- The splint supports the back of the wrist in a forearm-worn therapy device. A strap draws the arm into it.
- Datum: x runs from the wrist's swing axis toward the elbow, along the shell's axis; 270° is the back of the arm.
- It is fixed inside a 1.5 mm shell of 45.3 mm inner radius that begins at x = 60. Holes for 2.9 x 9.5 tapping screws lie at x = 70 and 94, at 234° and 306°.
- The liner leaves it room back to x = 101. Nothing may stand ahead of x = 25, where the hand bends back.
- The inside takes a 5 mm foam pad; the outside takes hook tape, 16 mm wide over 100°, at the front.
- The strap pulls at about x = 40. Worst load there: 160 N.
- It must suit wrists of different girth and be wiped clean. 400 a year.

An open trough takes different girths, because the strap pulls the arm into it; a broad wrist bears mainly on its padded edges. I make it 130° round, 68 mm long and 3 mm thick, with an inner radius of 34 mm, or 29 mm on the pad. It leans 7° to follow the forearm as it thickens, and its corners have a radius of 8 mm.

Two 3 mm ribs bridge the space to the shell, and their tops are cut to the shell's inner radius. The load can act either way, 54 mm ahead of the rear screws. When it pulls the splint off the shell, the front pair takes 160 x 54/24 = 360 N, or 180 N each. Each screw therefore has a 7 mm boss and about 8 mm of thread, and its tip stops over 1 mm short of the inside face.

The leaning trough, ribs and radial holes would need a complicated mould. At 400 a year I print it in PA12. Straight from the printer that is rough and slightly porous and would hold dirt, so the splint is vapour-smoothed before the pad and the tape go on; then it can be wiped clean.

CAD program (build123d, mm):

```python
"""Wrist splint."""

from math import sqrt
from build123d import *

RING_ID = 102
STANDOFF_D = 8
STANDOFF_L = 4
SHELL_T = 1.5
SHELL_R = sqrt((RING_ID / 2) ** 2 - (STANDOFF_D / 2) ** 2) - STANDOFF_L - SHELL_T
TROUGH_AT, TROUGH_LEAN, TROUGH_R, TROUGH_T, TROUGH_L, TROUGH_SPAN, TROUGH_CORNER = (34, -5), 7, 34, 3, 68, 130, 8
RIB_ANGLES, RIB_T, RIB_X, RIB_SCREW_X, RIB_BOSS_D, RIB_PILOT_D = (234, 306), 3, (50, 63, 94), (70, 94), 7, 2.3  # RIB_X: its toe, the top of its slope, its end
DOWN = (Align.CENTER, Align.CENTER, Align.MAX)
TROUGH = Pos(*TROUGH_AT) * Rot(0, 0, TROUGH_LEAN) * Rot(-90, 0, 0)


def bore(d, depth):
    Cylinder(d / 2, depth, align=DOWN, mode=Mode.SUBTRACT)


def sector(inner, outer, start, end):
    with BuildSketch() as sketch:
        with BuildLine():
            a, b = CenterArc((0, 0), inner, start, end - start), CenterArc((0, 0), outer, start, end - start)
            Line(a @ 0, b @ 0)
            Line(a @ 1, b @ 1)
        make_face()
    return sketch.sketch


def round_arm(angle, r, x):
    """A place on the outside of something round the forearm, z outward; the angle runs from -z (0°) by way of the palm at -y (90°) to the back of the arm at +y (270°)."""
    return Rot(180 - angle, 0, 0) * Pos(x, 0, r)


def sleeve(r, t, length, gap, middle=0):
    """An open tube along x, its gap of so many degrees at the angle middle."""
    with BuildPart() as tube:
        extrude(Plane.YZ * sector(r, r + t, gap / 2 - 90 - middle, 270 - gap / 2 - middle), length, dir=(1, 0, 0))
    return tube.part


def rib_screws():
    return [round_arm(a, SHELL_R + SHELL_T, x) for a in RIB_ANGLES for x in RIB_SCREW_X]


(toe, top, end), root = RIB_X, TROUGH_R - 2
with BuildPart() as splint:
    with Locations(TROUGH):
        add(sleeve(TROUGH_R, TROUGH_T, TROUGH_L, 360 - TROUGH_SPAN))
    fillet(splint.edges().filter_by(lambda e: abs(e.length - TROUGH_T) < 1e-3), TROUGH_CORNER)
    for angle in RIB_ANGLES:
        with BuildSketch(Plane(round_arm(angle, 0, 0) * Rot(90, 0, 0))):
            Polygon((toe, root), (end, root), (end, SHELL_R + SHELL_T), (top, SHELL_R + SHELL_T), align=None)
        extrude(amount=RIB_T / 2, both=True)
    with Locations(*rib_screws()):
        Cylinder(RIB_BOSS_D / 2, SHELL_R + SHELL_T - root, align=DOWN)
    Cylinder(SHELL_R, 4 * end, rotation=(0, 90, 0), mode=Mode.INTERSECT)
    with Locations(TROUGH):
        Cylinder(TROUGH_R, 4 * end, rotation=(0, 90, 0), mode=Mode.SUBTRACT)
    with Locations(*rib_screws()):
        bore(RIB_PILOT_D, SHELL_R)

result = splint.part
```
